- Housing of a small solar panel that sits on a toy car and on other models of the same construction set.
- Datum: the middle of the underside. On the car it slides sideways onto two dovetail tongues, 15 mm long, 3.1 mm at the neck, 4.2 mm at the head and 2.55 mm high. They lie across the car, centred 22.5 mm to the left and right and 22.5 mm ahead of the datum. They are 0.1 mm wider than the set's grooves, so that they grip, and a slit along their top lets them spring.
- Other models need it in steps of 7.5 mm, up to 22.5 mm either way from the middle.
- Inside: a 56 mm square board, 1 mm thick, with 1.3 mm of cells and clear resin on top.
- Two sockets hang from the board, 5 mm ahead of the middle and 10 mm apart: 4 mm across and 10.5 mm long, with a flange of 5.5 mm, 0.8 mm thick, soldered to a 6 mm pad under the board. Plugs push in from below with 10 N.
- It lies in full sun; 20,000 a year.

Full sun decides the material: ASA keeps its colour and toughness outdoors, and it moulds well.

The steps of 7.5 mm over 45 mm give seven grooves across the underside. Only the outer 15 mm on each side meet tongues, so the grooves lie in two bands and the middle is an open bay for the sockets. The frame is 60 mm square, four steps of a 15 mm grid.

It is 7.5 mm thick. The top is a tray 2.3 mm deep, exactly board plus resin, with a 1.7 mm rim; the board has 0.3 mm of room on each side. Below the tray, 2.5 mm remain above each groove and 1.8 mm over the bay.

Two bosses with 4.4 mm holes guide the sockets, and the 0.2 mm gap all round takes glue. A recess at the top of each clears the soldered pad.

The bosses stand in the bay from 1.3 to 8.7 mm ahead of the middle, and the sockets hang 5.3 mm below the underside. They block the middle groove and the next one ahead: there the frame can't slide across both tongues as it does on the car. Smaller bosses would free neither place: the sockets, 3 to 7 mm ahead of the middle, would still meet the 15 mm wide blocks under the tongues. So in these two places the tongues, which are loose pieces with a square peg below, go into the frame first, one from each side. The frame then slides lengthwise, with the pegs in grooves that run along the model, and the sockets pass between the blocks. The building instructions must show this order.

In the mould, the core forms bay and bosses, and a comb-shaped slide from each side draws the seven grooves.

CAD program (CadQuery, mm):

```python
"""Module frame. A tray for the cells, on two bands of seven grooves; the bay between them holds the sockets."""

from math import radians, tan
import cadquery as cq

GRID = 15
HALF = GRID / 2
MOUTH = 3
NECK = 0.6  # depth over which it keeps that width
WIDE = 4.1  # its full width
FLARE = 2.1  # depth at which it is widest
GROOVE_DEPTH = 2.7
FIT = 0.2  # by so much the recess is wider than the soldered pad, and deeper than the flange
WALL = 1.4  # between the front and rear pockets and the grooves next to them
DRAFT, LEAST_DRAFT = 1, 0.6  # degrees; grooves and socket holes have none
FRAME, FRAME_T, FRAME_RIM = 4 * GRID, 7.5, 1.7
FRAME_FLOOR, FRAME_FLOOR_T = 5.2, 1.8
FRAME_GROOVE_COUNT = 7
SOCKET_X, SOCKET_PITCH = -5, 10  # x runs rearward, so the sockets lie ahead of the middle
SOCKET_D = 4
SOCKET_L = 10.5
SOCKET_FLANGE_T = 0.8
SOCKET_PAD_D = 6
SOCKET_BOSS_D = 7.4
SOCKET_PLAY = 0.4  # in the frame, filled with glue

groove = (
    cq.Workplane("XZ")
    .polyline([
        (-MOUTH / 2, 0), (MOUTH / 2, 0), (MOUTH / 2, NECK), (WIDE / 2, FLARE), (WIDE / 2, GROOVE_DEPTH),
        (-WIDE / 2, GROOVE_DEPTH), (-WIDE / 2, FLARE), (-MOUTH / 2, NECK),
    ])
    .close()
    .extrude(FRAME, both=True)
    .val()
)
grooves = cq.Workplane("XY").rarray(HALF, 1, FRAME_GROOVE_COUNT, 1).eachpoint(lambda place: groove.moved(place))

inside, band = FRAME - 2 * FRAME_RIM, FRAME / 2 - GRID
ceiling = FRAME_FLOOR - FRAME_FLOOR_T
pocket_w = HALF - WIDE / 2 - WALL - FRAME_RIM
edge = inside / 2
step = edge - pocket_w

sockets = [(SOCKET_X, -SOCKET_PITCH / 2), (SOCKET_X, SOCKET_PITCH / 2)]
boss = cq.Solid.makeCone(SOCKET_BOSS_D / 2, SOCKET_BOSS_D / 2 + FRAME_FLOOR * tan(radians(DRAFT)), FRAME_FLOOR)
bosses = cq.Workplane("XY").pushPoints(sockets).eachpoint(lambda place: boss.moved(place))

frame = (
    cq.Workplane("XY")
    .rect(FRAME, FRAME)
    .extrude(FRAME_T, taper=LEAST_DRAFT)
    .copyWorkplane(cq.Workplane("XY", origin=(0, 0, FRAME_T)))
    .rect(inside, inside)
    .cutBlind(FRAME_FLOOR - FRAME_T, taper=DRAFT)
    .copyWorkplane(cq.Workplane("XY"))
    .polyline([
        (-edge, -edge), (-step, -edge), (-step, -band), (step, -band), (step, -edge), (edge, -edge),
        (edge, edge), (step, edge), (step, band), (-step, band), (-step, edge), (-edge, edge),
    ])
    .close()
    .cutBlind(ceiling, taper=DRAFT)
    .cut(grooves)
    .union(bosses)
    .copyWorkplane(cq.Workplane("XY", origin=(0, 0, FRAME_FLOOR)))
    .pushPoints(sockets)
    .cboreHole(SOCKET_D + SOCKET_PLAY, SOCKET_PAD_D + FIT, SOCKET_FLANGE_T + FIT, SOCKET_L)
)

result = frame
```
